In the end frame of a battery rack, this member joins two posts and carries the ends of three long bearers. From its middle, the posts' inner edges are 367.5 mm away on each side. Notches there are 10 mm deep and 30.5 high, in posts 50 mm wide. The bearers, 50 mm wide, lie on top at -205, 0 and 205 mm. Each is held by an M8 screw from below, whose head is 13 mm across on a 15 mm washer.

The worst load is 0.82 kN at the middle and 1.24 kN at one outer bearer; twice that must not make it yield in bending. The posts give its ends at least half the restraint of fixed ones. It is used indoors, and 1800 are made a year.

Rectangular tube fills the notches and gives the bearers a flat seat. I take 50 x 30 x 2.5 mm in S235, sawn square at 755 mm so that the ends reach the bottoms of the notches.

Three pairs of holes are drilled on the bearers' centre lines. The upper ones are 10 mm and give each M8 screw 1 mm of play all round. The lower ones are 17 mm, so the head and its 15 mm washer pass through and seat inside, under the top wall.

The holes make the weakest section, with a modulus of 2430 mm³. With free ends the tube would see 262 N m at the middle pair; half-fixed by the posts it sees 182 N m, or 75 N/mm². Twice that is 150, under the yield of 235.

The model, in build123d:

```python
"""Crossmember. A rectangular tube, drilled for the bearers' screws."""

from build123d import *

DEPTH = 825  # over the uprights
UPRIGHT_W = 50
UPRIGHT_D = 45
NOTCH_D = 10  # the cross tubes' ends lie flush in notches of the flanges and are welded round them
CROSS_H = 30
CROSS_T = 2.5
CROSS_R = 4
CROSS_L = DEPTH - 2 * (UPRIGHT_D - NOTCH_D)
SCREW_HOLE_D = 10  # ISO 273 coarse, in the top wall, for a bearer's screw
ACCESS_D = 17  # in the bottom wall, for that screw's head and washer
BEARERS = 3  # a tier
BEARER_PITCH = 205
BEARER_Y = [(k - (BEARERS - 1) / 2) * BEARER_PITCH for k in range(BEARERS)]


def tube_section(width, height, wall, radius):
    """A rectangular tube that lies on the x axis."""
    with BuildSketch() as section:
        with Locations((0, height / 2)):
            RectangleRounded(width, height, radius)
            RectangleRounded(width - 2 * wall, height - 2 * wall, radius - wall, mode=Mode.SUBTRACT)
    return section.sketch


def make_base_crossmember():
    """Along y; its open ends drain into the uprights. Origin: the middle of the underside."""
    with BuildPart() as crossmember:
        extrude(Plane.XZ * tube_section(UPRIGHT_W, CROSS_H, CROSS_T, CROSS_R), amount=CROSS_L / 2, both=True)
    return crossmember.part


tube = make_base_crossmember()
with BuildPart() as crossmember:
    add(tube)
    with Locations([Location((0, y, 0), (180, 0, 0)) for y in BEARER_Y]):
        CounterBoreHole(SCREW_HOLE_D / 2, ACCESS_D / 2, CROSS_H / 2, depth=CROSS_H)

result = crossmember.part
```
